- Closes the gear room at a robot's torch joint and holds the bearing of the tool flange.
- Datum: joint face toward the wrist body, and the flange axis; z forward, mm.
- Wrist body: a ring of Ø126 round the flange axis and one of Ø86 round a pinion axis 80 below. Seven M4 threads near the edge, two Ø4 dowels 40 to either side and 66 below the axis.
- Bearing: outside Ø66, 8 wide, front face at z 7. A ring with eight M3 threads on Ø78 clamps it from behind.
- The flange's shaft, Ø55, passes through; its Ø68 disc turns from z 11 on.
- The torch's shock sensor is screwed to the disc. Its rim, Ø72 to Ø108, turns over the cover from z 13 on.
- Zero of the joint: with the sensor off, a gauge bridges two notches 5 wide above the axis, one in the disc's front and one in the cover's, 36 to 48 from the axis.
- Grease outlet M10 × 1, 100 below the axis. A pin in the pinion is pulled out through it.
- Tilting load on the bearing: 51 N·m. Spatter in front.
- 400 a year.

The turning disc leaves 11 mm, so the cover is 10 mm thick and runs 1 mm behind it. A356 in T6 keeps the weight at the arm's end low.

The bearing seat is 7 mm deep from the back. The remaining 3 mm form a shoulder with a 61 mm hole. The bearing stands 1 mm proud of the joint face, so the clamping ring presses on it and not on the cover.

With 51 N·m of tilt, the most loaded M3 gets about 4 × 51 / (8 × 0.078) = 330 N, a light load for it.

The seat and both dowel holes are machined from the same side, so the flange's wheel meets its pinion at the right distance. Screw heads are sunk 5 mm into the front, clear of the sensor's rim, which turns 3 mm in front of the cover. The casting is a flat plate with no core, poured through the place where the bore will be.

The part in build123d (millimetres):

```python
"""Wrist gear cover."""

import math
from collections import namedtuple
from build123d import *

ELBOW_RISE = 200
TWIST_Y = -134
ROLL = (0, ELBOW_RISE)
MIDDLE = (0, 0)
STOCK = 3  # on the machined faces of castings
DRAFT = 1.5
LEAD_IN = 0.6
Stage = namedtuple("Stage", "module pinion wheel")
STAGES = {"J1": Stage(1.5, 30, 108), "J7": Stage(1.25, 48, 84), "J4": Stage(1.5, 56, 120), "J6": Stage(1, 60, 100)}


def polar(centre, radius, angle):
    return (centre[0] + radius * math.cos(math.radians(angle)), centre[1] + radius * math.sin(math.radians(angle)))


def ring(centre, circle, count, start=0):
    return [polar(centre, circle / 2, start + 360 * k / count) for k in range(count)]


def centres(stage):
    return stage.module * (stage.pinion + stage.wheel) / 2


Scissor = namedtuple("Scissor", "hub thick width wire radius post")
SCISSORS = {"J4": Scissor(50, 10.5, 7, 6.5, 32, 10), "J6": Scissor(30, 6.5, 6, 3.8, 20, 6)}
J4_SWING = -34
J4_MOTOR = polar(ROLL, centres(STAGES["J4"]), J4_SWING)
J6_MOTOR = polar(MIDDLE, centres(STAGES["J6"]), -90)
SKIRT_R = 176
BARREL_R = 70
NECK_R = 86
HEAD_FRONT = 150
CASE_R = 63
CASE_POD_R = 43
CASE_FRONT = 200


def spot(axis, u, v, w):
    return Vector(*{"X": (w, u, v), "Y": (u, w, v), "Z": (u, v, w)}[axis[-1]])


def corners(points, inset=0):
    """For each corner of an outline that is drawn in by inset: where its arc starts, its middle, its end, and its signed radius."""
    found = []
    for before, here, after in zip(points[-1:] + points[:-1], points, points[1:] + points[:1]):
        p = complex(*here[:2])
        a, b = p - complex(*before[:2]), complex(*after[:2]) - p
        a, b = a / abs(a), b / abs(b)
        turn = math.atan2((b / a).imag, (b / a).real)
        inward = 1j * (a + b) / abs(a + b)
        p += inward * inset / math.cos(turn / 2)
        r = math.copysign(max(here[2] - inset * math.copysign(1, turn), 0.5), turn) if here[2:] and here[2] else 0
        reach = r * math.tan(turn / 2)
        found.append((p - a * reach, p + inward * r * (1 / math.cos(turn / 2) - 1), p + b * reach, r))
    return found


def outline(axis, points, w, inset=0):
    arcs = [[spot(axis, p.real, p.imag, w) for p in arc[:3]] for arc in corners(points, inset)]
    edges = []
    for (start, middle, end), following in zip(arcs, arcs[1:] + arcs[:1]):
        if (end - start).length > 1e-6:
            edges.append(Edge.make_three_point_arc(start, middle, end))
        if (following[0] - end).length > 1e-6:
            edges.append(Edge.make_line(end, following[0]))
    return Wire(edges)


def rect(u0, u1, v0, v1, r=0):
    return [(u0, v0, r), (u1, v0, r), (u1, v1, r), (u0, v1, r)]


def swung(points, angle, centre=MIDDLE):
    """An outline or a list of places, turned about its origin and set down at centre."""
    turned = [complex(*p[:2]) * complex(*polar(MIDDLE, 1, angle)) + complex(*centre) for p in points]
    return [(q.real, q.imag, *p[2:]) for p, q in zip(points, turned)]


def link(a, ra, b, rb):
    """The outline round two circles."""
    way = math.degrees(math.atan2(b[1] - a[1], b[0] - a[0]))
    open_by = math.degrees(math.acos((ra - rb) / math.dist(a, b)))
    ends = ((b, rb, way, open_by / 2), (a, ra, way + 180, 90 - open_by / 2))
    return [(*polar(c, r / math.cos(math.radians(half)), middle + side * half), r) for c, r, middle, half in ends for side in (-1, 1)]


def pad(axis, points, a, b, draft=0, edge=0):
    """An outline at level a, extruded to b with draft, and rounded there."""
    with BuildPart() as solid:
        if draft:
            loft([Face(outline(axis, points, a)), Face(outline(axis, points, b, abs(b - a) * math.tan(math.radians(draft))))], ruled=True)
        else:
            extrude(Face(outline(axis, points, a)), amount=abs(b - a), dir=spot(axis, 0, 0, b - a).normalized())
        if edge:
            fillet(solid.faces().sort_by(Axis((0, 0, 0), spot(axis, 0, 0, b - a)))[-1].edges(), edge)
    return solid.part


def spun(axis, centre, profile):
    """A profile of corners (radius, w, rounding), revolved about the axis through centre."""
    flat = outline("Y", profile, 0)
    frame = Plane(spot(axis, *centre, 0), x_dir=spot(axis, -0.6, -0.8, 0), z_dir=spot(axis, 0, 0, 1))
    with BuildPart() as solid:
        revolve(frame * Face(flat), Axis(frame.origin, frame.z_dir))
    return solid.part


Cut = namedtuple("Cut", "kind name side where d top floor pitch", defaults=[0])
PITCH = {3: 0.5, 4: 0.7, 5: 0.8, 6: 1, 8: 1.25, 10: 1.5, 12: 1.75, 16: 2}
CLEAR = {3: 3.4, 4: 4.5, 5: 5.5, 6: 6.6, 8: 9, 10: 11, 12: 13.5, 16: 18}
FLARE = 30  # degrees a side


def face(name, side, points, top, floor):
    return Cut("face", name, side, points, 0, top, floor)


def pocket(name, side, points, top, floor):
    return Cut("pocket", name, side, points, 0, top, floor)


def sink(name, side, places, d, top, floor):
    return Cut("sink", name, side, places, d, top, floor)


def bore(name, side, centre, d, top, floor):
    """A fine-bored seat with a lead-in."""
    return Cut("bore", name, side, [centre], d, top, floor)


def drill(name, side, places, d, top, floor):
    return Cut("drill", name, side, places, d, top, floor)


def ream(name, side, places, d, top, floor):
    return Cut("ream", name, side, places, d, top, floor)


def tap(name, side, places, d, top, depth, pitch=None):
    return Cut("tap", name, side, places, d, top, top - depth * (1 if side[0] == "+" else -1), pitch or PITCH[d])


def tap_drill(cut):
    return round(cut.d - cut.pitch + 0.001, 1)


def cutters(cuts):
    """The solids that a list of machined features takes away."""
    solids = []
    for cut in cuts:
        out, r = 1 if cut.side[0] == "+" else -1, cut.d / 2
        if not cut.d:
            solids.append(pad(cut.side, cut.where, cut.floor, cut.top + out))
            continue
        profile = [(r, cut.top + out / 2), (r, cut.floor), (0, cut.floor)]
        if cut.kind == "bore":
            profile[:1] = [(r + LEAD_IN + 0.1, cut.top + out * 0.1), (r, cut.top - out * LEAD_IN)]
        if cut.kind == "drill":
            profile[-1] = (0, cut.floor - out * r * math.tan(math.radians(20)))
        if cut.kind == "back":
            profile[0] = (r, cut.top)
        if cut.kind == "flare":
            slope = math.tan(math.radians(FLARE))
            profile[:2] = [(r - slope, cut.top + out), (r + slope * abs(cut.top - cut.floor), cut.floor)]
        if cut.kind == "tap":
            core, end = tap_drill(cut) / 2, cut.floor - out * 2 * cut.pitch
            profile[-1:] = [(core, cut.floor), (core, end), (0, end - out * core * math.tan(math.radians(20)))]
        shape = spun(cut.side, MIDDLE, [(0, profile[0][1]), *profile])
        solids += [Pos(spot(cut.side, *place, 0)) * shape for place in cut.where]
    return solids


FLANGE_BEARING = (50, 66, 8)
PLUG_D, PLUG_PITCH, PLUG_L = 10, 1, 8
CASE = link(MIDDLE, CASE_R, J6_MOTOR, CASE_POD_R)
Casting = namedtuple("Casting", "form rooms cuts")


def outlet(side, centre, skin, end):
    """Spot face, thread and passage for a grease plug."""
    out = 1 if side[0] == "+" else -1
    passage = [drill("grease outlet", side, [centre], 8, skin, end)] if abs(skin - end) > PLUG_L + 5 else []
    return [sink("grease plug seat", side, [centre], 14, skin + 4 * out, skin), tap("grease plug", side, [centre], PLUG_D, skin, PLUG_L + 3, PLUG_PITCH),
            *passage]


def zero_notch(side, centre, r, angle, level):
    notch = swung(rect(r - 4, r + 8, -ZERO_GAUGE / 2, ZERO_GAUGE / 2, 2), angle, centre)
    return pocket("zero notch", side, notch, level, level - (4 if side[0] == "+" else -4))


OUTLETS = {"J1": ("+Y", (0, 159), SKIRT_R - 2, 88), "J2": ("-X", (-27, 400), 68.5, 104), "J7": ("+Y", (0, 338), TWIST_Y + BARREL_R - 2, TWIST_Y + 55),
           "J3": ("-X", (-11, 0), 2 - NECK_R, -49), "J4": ("+X", polar(J4_MOTOR, SCISSORS["J4"].radius, 0), HEAD_FRONT - 3, 135),
           "J6": ("+Z", polar(J6_MOTOR, SCISSORS["J6"].radius, -90), 9, 0)}
ZERO_GAUGE = 5
CASE_SCREWS = [polar(MIDDLE, 57.5, a) for a in (-20, 30, 90, 150, 200)] + [polar(J6_MOTOR, 37.5, a) for a in (225, 315)]
CASE_DOWELS = [(-40, -66), (40, -66)]
FLANGE_BEARING_X = 199
RETAINER_SCREWS = ring(MIDDLE, 78, 8, 22.5)
FLANGE_SHOULDER = FLANGE_BEARING_X + FLANGE_BEARING[2]
GEAR_COVER_T = 10
GEAR_COVER = Casting(lambda: pad("Z", CASE, -STOCK, GEAR_COVER_T + STOCK, DRAFT), list, [
    face("joint face", "-Z", rect(-66, 66, -126, 66), -STOCK, 0), bore("bearing seat", "-Z", MIDDLE, FLANGE_BEARING[1], 0, FLANGE_SHOULDER - CASE_FRONT),
    sink("shaft way", "-Z", [MIDDLE], 61, FLANGE_SHOULDER - CASE_FRONT, GEAR_COVER_T + 0.5),
    drill("retainer screws", "-Z", RETAINER_SCREWS, CLEAR[3], 0, GEAR_COVER_T),
    ream("dowels", "-Z", CASE_DOWELS, 4.02, 0, 6), drill("screw holes", "-Z", CASE_SCREWS, CLEAR[4], 0, GEAR_COVER_T),
    face("front face", "+Z", rect(-66, 66, -126, 66), GEAR_COVER_T + STOCK, GEAR_COVER_T), sink("screw heads", "+Z", CASE_SCREWS, 8, GEAR_COVER_T, 5),
    sink("heads of the retainer screws", "+Z", RETAINER_SCREWS, 6.5, GEAR_COVER_T, 5), zero_notch("+Z", MIDDLE, 40, 90, GEAR_COVER_T), *outlet(*OUTLETS["J6"])])
form = GEAR_COVER.form()
rooms = GEAR_COVER.rooms()
cuts = GEAR_COVER.cuts

with BuildPart() as piece:
    add(form)
    for room in rooms:
        add(room, mode=Mode.SUBTRACT)
    for cut in cuts:
        add(cutters([cut]), mode=Mode.SUBTRACT, clean=False)

result = piece.part
```
